This layer separates the supply winding of a control transformer from the output windings laid over it. It must pass a 4 kV test, and the surface path between the two sides must be at least 10 mm.

The supply winding under it measures 45.9 x 60.6 mm outside, with corners of about 7.3 mm radius. It stops 2.8 mm short of each former flange; the first output winding stops 6.6 mm short. Tape fills those margins. The flanges are 44.3 mm apart.

What follows outside needs its own space, so you have 0.65 mm of thickness at the front, where it is tightest. The coil runs at up to 120 °C and is varnished afterwards. It stays on the winding machine until it is finished. Yearly need: 20,000.

Creepage and room together leave one answer. The surface path runs up the supply winding's margin, over this layer's edge and down the output winding's margin: 2.8 + 0.6 + 6.6 = 10.0 mm. With 0.1 mm laminate, five laps would give 9.9 mm, which is short. Seven laps would be 0.7 mm thick, against 0.65 mm of room at the front. So it has six laps.

It runs the full 44.3 mm from flange to flange. If it stopped short, the path would pass under its edge from one margin to the other, and the two windings would be closer than 10 mm.

The material is a polyester and aramid laminate: the film withstands the voltage and the aramid withstands the heat. It is wound on as tape straight after the supply winding, so the coil stays in its one set-up.  There is no spare creepage, so the margins' tape width has to be controlled.

CAD program (OpenSCAD, mm):

```openscad
// Barrier.

$fn = 96;

CORE_W = 96;
STACK = 46;
LEG = CORE_W / 6;
TONGUE = 2 * LEG;
BOBBIN_L = 47.5;
BORE_PLAY = 0.5;
TUBE_WALL = 1.4;
TUBE_R = 1.5;
BORE_W = TONGUE + BORE_PLAY;
BORE_D = STACK + BORE_PLAY;
TUBE_W = BORE_W + 2 * TUBE_WALL;
TUBE_D = BORE_D + 2 * TUBE_WALL;
FLANGE_T = 1.6;
PRIMARY = [0, 5.3];
CONTROL = [5.9, 9.9];
TAP_ROOM = 0.7;  // at the front, where two taped leads cross the primary's last layer
BOW = 1.1;
COIL_H = BOBBIN_L - 2 * FLANGE_T;

inside = PRIMARY[1];
outside = CONTROL[0];
height = COIL_H;

// Outline of the coil at a given build over the tube
module outline(build) {
    r = TUBE_R + BOW * build;
    translate([0, -TAP_ROOM / 2])
        offset(r = r)
            square([TUBE_W + 2 * build - 2 * r, TUBE_D + 2 * build + TAP_ROOM - 2 * r], center = true);
}

linear_extrude(height = height, center = true)
    difference() {
        outline(outside);
        outline(inside);
    }
```
